Under the forearm of an exoskeleton, a gearmotor 42 mm across and 95 mm long hangs behind an 8 mm plate, and this cover encloses it and leads its cables forward. Taking the motor's axis and the plate's rear face as datum, with x pointing away from the patient, the plate has M3 threads at x −12, y ±27 and ends in a round nose of 22 mm radius about the axis; a gear guard of 21.5 mm radius stands in front of it, and leaves the gears open beyond x 11. One 6 mm cable comes in from behind through an M16 gland, joins two 3 mm motor leads, and all three must reach a 14 mm opening at x 28 in a box 44 mm ahead of the datum face. Twenty a year, with hands close by.

I need a closed tube behind the plate and a cable duct that goes on past it. Printed in PA12 powder, both are one piece, with no tooling for twenty a year.

The tube is 50 mm outside and 45 inside, which leaves 1.5 mm round the motor. A duct of 14 mm bore, centred 28 mm out, grows from its side and is open to the motor space, so leads can be laid over at any height. The closed end lies 49 mm behind the motor. That gives the cable room to bend from the gland, which sits 11 mm off the axis toward the duct.

Ahead of the plate I cut away everything on the patient's side. What remains wraps the plate's nose with 0.5 mm of air, covers the outer side of the gears, and stops 0.3 mm short of the box. Two ears take M3 x 16 screws from behind, which reach 6 mm into the plate. Each ear runs 10 mm wide into the tube's wall and is 10 mm thick. A plain round ear, 10 mm across and 4 mm thick, would overlap the tube by only 0.45 mm, and hang on a neck 3.8 mm wide and 4 mm high. A 20 N push toward the patient on the closed end, 147 mm behind the plate, pulls 113 N on each ear and would put about 50 MPa in that neck, which is where PA12 breaks. Where the full ear meets the wall, 5.1 mm from the screw, the same push gives about 3.5 MPa.

CAD program (build123d, mm):

```python
"""Motor tube. About the motor's axis, with a cable duct on the side away from the patient.

z runs forward; the plate's rear face is at z = 109.5.
"""

from build123d import *

CLEAR = {3: 3.4, 4: 4.5, 5: 5.5, 6: 6.6, 8: 9, 10: 11}
GAP = 0.3  # between the tube's front end and the box
SIDE_T = 8
SIDE_GAP = 1.5
GEARMOTOR_D = 42
TUBE_R = 25
RING_Z = (119, 183)
SLEEVE_Z = (RING_Z[0] - SIDE_GAP, RING_Z[1] + SIDE_GAP)
FOREARM_TUBE_Z = -38
TUBE_FLOOR = 3.5
DUCT = (28, 7)
TUBE_EARS = [(-12, -27), (-12, 27)]
EAR = 10  # width and thickness of each; M3 x 16 screws reach 6 into the plate
BOX_H = 31
ALONG_Z = Plane.XY
CENTRE = [(0, 0)]


def middle(span):
    return (span[0] + span[1]) / 2


def length(span):
    return span[1] - span[0]


def outline(points):
    """A polygon; a third number rounds that corner."""
    area = sum(a[0] * b[1] - a[1] * b[0] for a, b in zip(points, [*points[1:], points[0]]))
    with BuildSketch() as sketch:
        Polygon(*[p[:2] for p in points[:: 1 if area > 0 else -1]], align=None)
        for x, y, radius in (p for p in points if len(p) > 2 and p[2]):
            fillet(sketch.vertices().sort_by_distance((x, y, 0))[0], radius)
    return sketch.sketch


def oblong(xs, ys, radius=0):
    return outline([(xs[0], ys[0], radius), (xs[1], ys[0], radius), (xs[1], ys[1], radius), (xs[0], ys[1], radius)])


def both(width):
    return -width / 2, width / 2


def pad(sketch, span, plane=ALONG_Z, mode=Mode.ADD):
    extrude(plane.offset(span[0]) * sketch, length(span), dir=plane.z_dir, mode=mode)


def pocket(sketch, span, plane=ALONG_Z):
    pad(sketch, span, plane, Mode.SUBTRACT)


def boss(diameter, span, spots=CENTRE, plane=ALONG_Z, mode=Mode.ADD):
    with Locations(*[plane.location * Pos(x, y, middle(span)) for x, y in spots]):
        Cylinder(diameter / 2, abs(length(span)), mode=mode)


def drill(diameter, span, spots=CENTRE, plane=ALONG_Z):
    boss(diameter, span, spots, plane, Mode.SUBTRACT)


TUBE_GLAND = [(11, 0)]

plate, end = SLEEVE_Z[0] - SIDE_T, SLEEVE_Z[1] - BOX_H - GAP
with BuildPart() as part:
    with BuildSketch(Plane.XY.offset(FOREARM_TUBE_Z)) as pear:
        Circle(TUBE_R)
        with Locations((DUCT[0], 0)):
            Circle(DUCT[1] + 2)
        fillet(pear.vertices().filter_by(lambda v: abs(v.Y) > 1), 12)
    extrude(amount=end - FOREARM_TUBE_Z)
    fillet(part.faces().sort_by(Axis.Z)[0].edges(), 3)
    x, y = TUBE_EARS[1]
    # One bar across the tube makes both ears, full width into the wall; the bore takes out its middle
    pad(oblong((x - EAR / 2, x + EAR / 2), both(2 * y + EAR), EAR / 2 - 0.01), (plate - EAR, plate))
    drill(GEARMOTOR_D + 3, (FOREARM_TUBE_Z + TUBE_FLOOR, end))
    drill(2 * DUCT[1], (FOREARM_TUBE_Z + TUBE_FLOOR, end), [(DUCT[0], 0)])
    pocket(oblong((0, DUCT[0]), both(2 * DUCT[1] - 2)), (FOREARM_TUBE_Z + TUBE_FLOOR, end))
    pocket(oblong((-40, 11), both(80)), (plate, end))
    drill(CLEAR[3], (plate - EAR, plate), TUBE_EARS)
    drill(16.4, (FOREARM_TUBE_Z, FOREARM_TUBE_Z + TUBE_FLOOR), TUBE_GLAND)

result = part.part
```
